Under a hoist's head, this part closes the opening where a 5 mm rope comes out, keeps fingers out of it, and takes the knock of a 24 mm rubber buffer on the rope, up to 1,570 N if every limit fails. From the rope's line at x = 0, y = 0, the rope travels from x = -1 to 28 mm and may lean 15° any way from a point 7 mm above the part; a pressed-in bush with a 15 mm flange travels with it, 0.3 mm above, in a slide slot from x = -16 to 70 mm and 18.3 mm wide. The floor plate, 1.5 mm above with the housing's sheet filling the gap from y = 12 mm on, has M6 threads at x = -4 and 58, y = 25 and 80 mm, and an M4 thread for a cable clip at x = 0, y = 63.5 mm; 200 a year.

One slot has to pass a leaning rope, stop a finger and hold the bush. At 15° the rope's edge is 5.3 mm off centre at the plate's underside, so a half width of 5.75 mm clears it by 0.5 mm. The 11.5 mm slot is narrower than a 12 mm test finger and than the bush's 15 mm flange. It is 47.5 mm long, to cover the rope's travel and its lean.

The plate is laser-cut from 3.04 mm stainless steel, which needs no coating where rope and buffer would rub it off, and is tumbled to take off the burrs. At 86 x 105 mm it covers the slide slot and reaches all the screws.

Its weak place is the lip beyond the slot, only 7.25 mm wide and away from the screws. Driven home with full force, the buffer may bend it up towards the floor plate, and after only 0.3 mm it meets the bush's flange, so bush and slide take part of the knock. I accept that in a case that needs every limit to fail first, but plate, bush and slide must be checked after it.

The part in OpenSCAD (millimetres):

```openscad
// Outlet plate. Covers the slot that the rope's bush slides in, and passes the buffer's knock on to the floor plate.

$fn = 96;
eps = 0.01;

STRAP = 3.04;
// ISO 273 clearance holes
CLEAR_4 = 4.5;
CLEAR_6 = 6.6;

PCLIP_HX = 12; // from the cable's axis to the screw
OUTLET_X = [-16, 70];
OUTLET_Y = [-13, 92];
OUTLET_R = 5;
// centres of the slot's ends, and its width: it clears a rope that leans 15 degrees, and keeps a finger out
OUTLET_ENDS = [-3, 33];
OUTLET_SLOT = 11.5;
OUTLET_BOLTS = [for (x = [-4, 58], y = [25, 80]) [x, y]];
COIL_R = 51.5;

// A round hole from start to end along z, at each place.
module bore(d, start, end, places) {
    for (p = places)
        translate([p[0], p[1], start - eps])
            cylinder(d = d, h = end - start + 2 * eps);
}

module outline() {
    difference() {
        translate([OUTLET_X[0], OUTLET_Y[0]])
            offset(r = OUTLET_R) offset(delta = -OUTLET_R)
                square([OUTLET_X[1] - OUTLET_X[0], OUTLET_Y[1] - OUTLET_Y[0]]);
        hull()
            for (x = OUTLET_ENDS)
                translate([x, 0]) circle(d = OUTLET_SLOT);
    }
}

difference() {
    linear_extrude(height = STRAP) outline();
    bore(CLEAR_6, 0, STRAP, OUTLET_BOLTS);
    bore(CLEAR_4, 0, STRAP, [[0, COIL_R + PCLIP_HX]]);
}
```
